- Keeps hands out of a forklift mast on the driver's side, while fitters can still watch chains and hoses move.
- Mounting face: two steel covers in one plane, with an opening of 470 mm between them. Widths count from the middle, heights from the floor.
- Threads: M5 in the covers, 248 each side, at heights 975, 1,168 and 1,360.
- Below: a lid at height 900 that opens upward. Its hinges begin 265 from the middle. Between them the lid stays 13 clear of the mounting face, shut or open.
- Foot of the opening: a steel tie, flush with the covers, whose top is at 883.
- Above: a cabinet whose underside is at 1,395.
- Behind: moving parts begin about 55 mm back from the mounting face.
- Load: a hand pushing with 50 N at the middle.
- Temperature: 5 to 40 °C.
- 300 a year.

It must be seen through and must not shatter, which points to polycarbonate. Taken as a strip across the 470 mm opening, a 4 mm sheet bows by about 17 mm under 50 N (50 x 470³ / (48 x 2,300 x 2,730)). The moving parts begin 55 mm behind.

The sheet is 524 wide, so it laps 27 mm on to each cover and ends 3 short of the lid's hinges. It runs from 878 to 1,390 and clears lid and cabinet.

The tie's top sets the lower edge. A sheet that ended above the lid, at 903, would leave a slot 20 high over the tie's top at 883, and with the lid up fingers would reach through it to the moving parts. At 878 the sheet laps 5 on to the tie, and passes behind the lid with 9 to spare. It is fitted with the lid shut: its foot goes in behind the lid first, while its top leans out below the cabinet.

Plastic grows more than steel. Over 496 mm between the screws, 30 °C of warming makes a difference of about 0.8 mm. The holes are therefore 7 mm for M5 screws, which lets the sheet slide where a tight hole would crack.

The outline, with corners rounded by 10, and the six holes are routed from flat sheet on a vacuum table. No tool has to be paid for.

The model, in build123d:

```python
"""Mast screen."""

from functools import cache
from build123d import *

SIDES = (-1, 1)
BACK_X = -68  # drive side of the mast covers
TIE_TOP = 883  # of the steel tie at the foot of the opening
SCREEN_T, SCREEN_Z, SCREEN_HALF = 4, (TIE_TOP - 5, 1390), 262  # it laps on to the tie, so that no slot stays open when the lid is up
SCREEN_SCREWS = [(s * 248, z) for s in SIDES for z in (975, 1168, 1360)]


def aft(x, spots):
    return [Location(Plane((x, y, z), (0, 1, 0), (1, 0, 0))) for y, z in spots]


def wall(x):
    """Sketch plane (y, z); it extrudes toward +x."""
    return Plane.YZ.offset(x)


def outline(plane, *points):
    """A polygon; a third number rounds that corner."""
    with BuildSketch(plane) as sketch:
        Polygon(*[p[:2] for p in points], align=None)
        for p in points:
            if len(p) > 2 and p[2]:
                fillet(sketch.vertices().sort_by_distance((p[0], p[1], 0))[0], p[2])
    return sketch.sketch


def slab(plane, t, *points, mode=Mode.ADD):
    """Extrudes a polygon from a plane."""
    extrude(outline(plane, *points), amount=t, dir=plane.z_dir, mode=mode)


def rect(u0, u1, v0, v1, r=0):
    return [(u0, v0, r), (u1, v0, r), (u1, v1, r), (u0, v1, r)]


def drill(d, places, depth):
    with Locations(*places):
        Cylinder(d / 2, depth, align=(Align.CENTER, Align.CENTER, Align.MAX), mode=Mode.SUBTRACT)


@cache
def make_mast_screen():
    with BuildPart() as screen:
        slab(wall(BACK_X - SCREEN_T), SCREEN_T, *rect(-SCREEN_HALF, SCREEN_HALF, *SCREEN_Z, 10))
        drill(7, aft(BACK_X, SCREEN_SCREWS), SCREEN_T)
    return screen.part


result = make_mast_screen()
```
